This is the rear section of a robot arm's foot; the motor that swings the arm hangs in it. Datum: swing axis at bench level, y rearward, z up.

- Motor: NEMA 23, 56 mm long, half current. Face at y 137.55, z 64, shaft up, ±2 mm travel along y. Pilot 38.1; M4 screws on a 47.14 square. Belt load about 100 N forward.
- Front section: ends at y 90, 64 high, sides at x ±67.4 converging 10° each. Holes 6.3 × 5 deep at x ±51, z 22 and 46. M4 inserts in its top at (±51, 83.5). Tongues 15 × 13 × 6 centred on (±51, 96.5), underside z 5.5, take M4 screws from below.
- Bench: M6 bolts at (±54, 168).
- Belt cover: rests at z 70; 11.5 mm bosses at (±34, 145) reach z 68, for M4 screws.
- Sockets in the +x wall at y 119.6: M16 at z 22, M12 at z 48; rear flanges 19 and 15.
- Need: 40 a year.

The motor needs a stiff deck and room below it, so the housing is a shell open at the bottom and toward the front section. Deck and walls are 6 mm thick. At 40 a year it is printed in PETG, on its deck. Half current leaves a quarter of the motor's winding heat, which suits that plastic.

Slots let the motor slide 2 mm each way: 4.5 mm wide for the screws and 38.4 mm for the pilot. The pilot slot keeps the motor in line while the belt is tightened.

Four tapered pegs locate the joint. A 15 × 13 × 6 mm tab on each side laps over the front section's deck, and a pocket on each side takes its tongue, so screws hold the joint at top and bottom.

The bench bolts run through posts that taper from 26 to 20 mm. Their heads sit deep inside, on seats at z 10, so short bolts do. Round recesses 2 mm deep centre the cover's bosses. The wall is thinned to 2 mm at the sockets.

The model, in CadQuery:

```python
"""Motor housing. The tail of the base, in which the motor of axis 1 hangs."""

import math
import cadquery as cq

PLAY = 0.3
LEAD = 0.5

MOTOR_HOLES, MOTOR_PILOT = 47.14, 38.1  # NEMA 23: square of the screw holes, pilot
BELT_PITCH, BELT_TEETH, WHEEL, PINION = 2, 244, 175, 20  # GT2
SLIDE = 2  # a belt's motor slides this far each way, to tension it
GX16, GX12 = (16, 19), (12, 15)  # thread, flange
CLEAR = {4: 4.5, 6: 6.6}
BASE_H = 64
HOUSING_H = 70
SIDE, TAPER = 82, 10  # the flat sides: distance from axis 1, angle
SPLIT_Y = 90
REAR_Y = 187
REAR_X = 43
WALL, DECK = 6, 6
REAR_POST = (54, 168)
POST_FOOT = 26
POST_TOP = 20
POST_BLEND = 4
POST_BORE, POST_SEAT, POST_BOLT = 14, 10, 6  # M6 bolts into the bench
LUG_X = 43
LUG_SCREW_X = 51
PEG_Z = (22, 46)
PEG_D = 6
PEG_L = 4
LAP_L, LAP_W, LAP_T, TONGUE_Z = 13, 15, 6, 5.5  # a tab above and a tongue below lap the joint with the front section
COVER_CORNER = 4
COVER_SCREW, COVER_BOSS, COVER_PILOT = (34, 145), 11.5, 2
SOCKET_AT, SUPPLY_Z, STOP_Z, PANEL_T = 107, 22, 48, 2  # sockets in the side wall at +x
SIDES = (-1, 1)  # near, far
M4_INSERT = 6
INSERT_D, INSERT_DEPTH = 5, M4_INSERT + 1.5  # holes for brass heat-set inserts


def belt_centres():
    big, small = (teeth * BELT_PITCH / math.tau for teeth in (WHEEL, PINION))
    c = BELT_TEETH * BELT_PITCH / 4
    for _ in range(30):
        a = math.asin((big - small) / c)
        c = (BELT_TEETH * BELT_PITCH - math.pi * (big + small) - 2 * a * (big - small)) / (2 * math.cos(a))
    return c


def both(points):
    """An outline from its half at +x."""
    return points + [(-x, y) for x, y in points[::-1]]


def pair(x, y):
    return [(s * x, y) for s in SIDES]


def side_x(y, inset=0):
    return (SIDE - inset) / math.cos(math.radians(TAPER)) - y * math.tan(math.radians(TAPER))


def level(z):
    return cq.Workplane("XY", origin=(0, 0, z))


BASE_MOTOR_Y = belt_centres()

housing = (
    cq.Workplane("XY")
    .polyline(both([(side_x(SPLIT_Y), SPLIT_Y), (side_x(REAR_POST[1]), REAR_POST[1]), (REAR_X, REAR_POST[1] + 4), (REAR_X, REAR_Y)]))
    .close()
    .extrude(HOUSING_H)
    .edges("|Z and >Y")
    .fillet(COVER_CORNER)
)

post = (
    cq.Workplane("XZ", origin=(-REAR_POST[0], REAR_POST[1], 0))
    .polyline([(0, 0), (POST_FOOT / 2, 0), (POST_TOP / 2, BASE_H), (POST_TOP / 2, HOUSING_H), (0, HOUSING_H)])
    .close()
    .revolve(360, (0, 0, 0), (0, 1, 0))
)
housing = housing.union(post).union(post.mirror("YZ"))
housing = (
    housing.edges()
    .filter(lambda e: e.BoundingBox().zlen > 1 and SPLIT_Y + 1 < e.Center().y < REAR_POST[1] - POST_TOP / 4)
    .fillet(POST_BLEND)
)

# the hollow
end = REAR_POST[1] - POST_FOOT / 2
hollow = (
    cq.Workplane("XY")
    .polyline(both([(LUG_X, SPLIT_Y), (LUG_X, SPLIT_Y + LAP_L), (side_x(SPLIT_Y + LAP_L, WALL), SPLIT_Y + LAP_L), (side_x(end, WALL), end),
                    (REAR_X - WALL, end + WALL), (REAR_X - WALL, REAR_Y - WALL)]))
    .close()
    .extrude(HOUSING_H - DECK)
)
housing = housing.cut(hollow)

bosses = level(HOUSING_H - COVER_PILOT).pushPoints(pair(*COVER_SCREW)).circle(COVER_BOSS / 2 - 1).extrude(-(M4_INSERT + 1))
housing = housing.union(bosses)

peg = cq.Solid.makeCone(PEG_D / 2, PEG_D / 2 - LEAD, PEG_L)
pegs = (
    cq.Workplane("XZ", origin=(0, SPLIT_Y, 0))
    .pushPoints([(s * LUG_SCREW_X, z) for s in SIDES for z in PEG_Z])
    .eachpoint(lambda loc: peg.moved(loc), True)
)
housing = housing.union(pegs)

# tabs above, with their screw holes
deck_screws = pair(LUG_SCREW_X, SPLIT_Y - LAP_L / 2)
tabs = (
    level(HOUSING_H - LAP_T)
    .pushPoints(deck_screws)
    .rect(LAP_W, LAP_L)
    .pushPoints(deck_screws)
    .circle(CLEAR[4] / 2)
    .extrude(LAP_T)
)
housing = housing.union(tabs)

# recesses for the tongues below, with their insert holes
housing_screws = pair(LUG_SCREW_X, SPLIT_Y + LAP_L / 2)
recesses = level(0).pushPoints(housing_screws).rect(LAP_W + 1.2, LAP_L + 2 * PLAY).extrude(TONGUE_Z + LAP_T)
inserts = level(TONGUE_Z + LAP_T).pushPoints(housing_screws).circle(INSERT_D / 2).extrude(INSERT_DEPTH)
housing = housing.cut(recesses).cut(inserts)

# slots for the motor's pilot and screws, in which it slides along y to tension the belt
slots = (
    cq.Workplane("XY", origin=(0, BASE_MOTOR_Y, BASE_H))
    .slot2D(2 * SLIDE + MOTOR_PILOT + PLAY, MOTOR_PILOT + PLAY, 90)
    .rarray(MOTOR_HOLES, MOTOR_HOLES, 2, 2)
    .slot2D(2 * SLIDE + CLEAR[4], CLEAR[4], 90)
    .extrude(DECK)
)
housing = housing.cut(slots)

housing = (
    housing.copyWorkplane(level(HOUSING_H))
    .pushPoints(pair(*REAR_POST))
    .cboreHole(CLEAR[POST_BOLT], POST_BORE, HOUSING_H - POST_SEAT)
    .faces(">Z")
    .edges("%CIRCLE")
    .filter(lambda e: abs(e.radius() - POST_BORE / 2) < 0.01)
    .chamfer(LEAD)
)
housing = (
    housing.copyWorkplane(level(HOUSING_H))
    .pushPoints(pair(*COVER_SCREW))
    .cboreHole(INSERT_D, COVER_BOSS + PLAY, COVER_PILOT)
)

# the flat side at +x: x along the wall, y up, z outward
c, s = math.cos(math.radians(TAPER)), math.sin(math.radians(TAPER))
wall = cq.Workplane(cq.Plane(origin=(SIDE * c, SIDE * s, 0), xDir=(-s, c, 0), normal=(c, s, 0)))
for z, (thread, flange) in ((SUPPLY_Z, GX16), (STOP_Z, GX12)):
    housing = housing.cut(wall.workplane(offset=-PANEL_T).moveTo(SOCKET_AT, z).circle((flange + 2) / 2).extrude(-WALL))
    housing = housing.cut(wall.moveTo(SOCKET_AT, z).circle((thread + 0.2) / 2).extrude(WALL, both=True))

result = housing
```
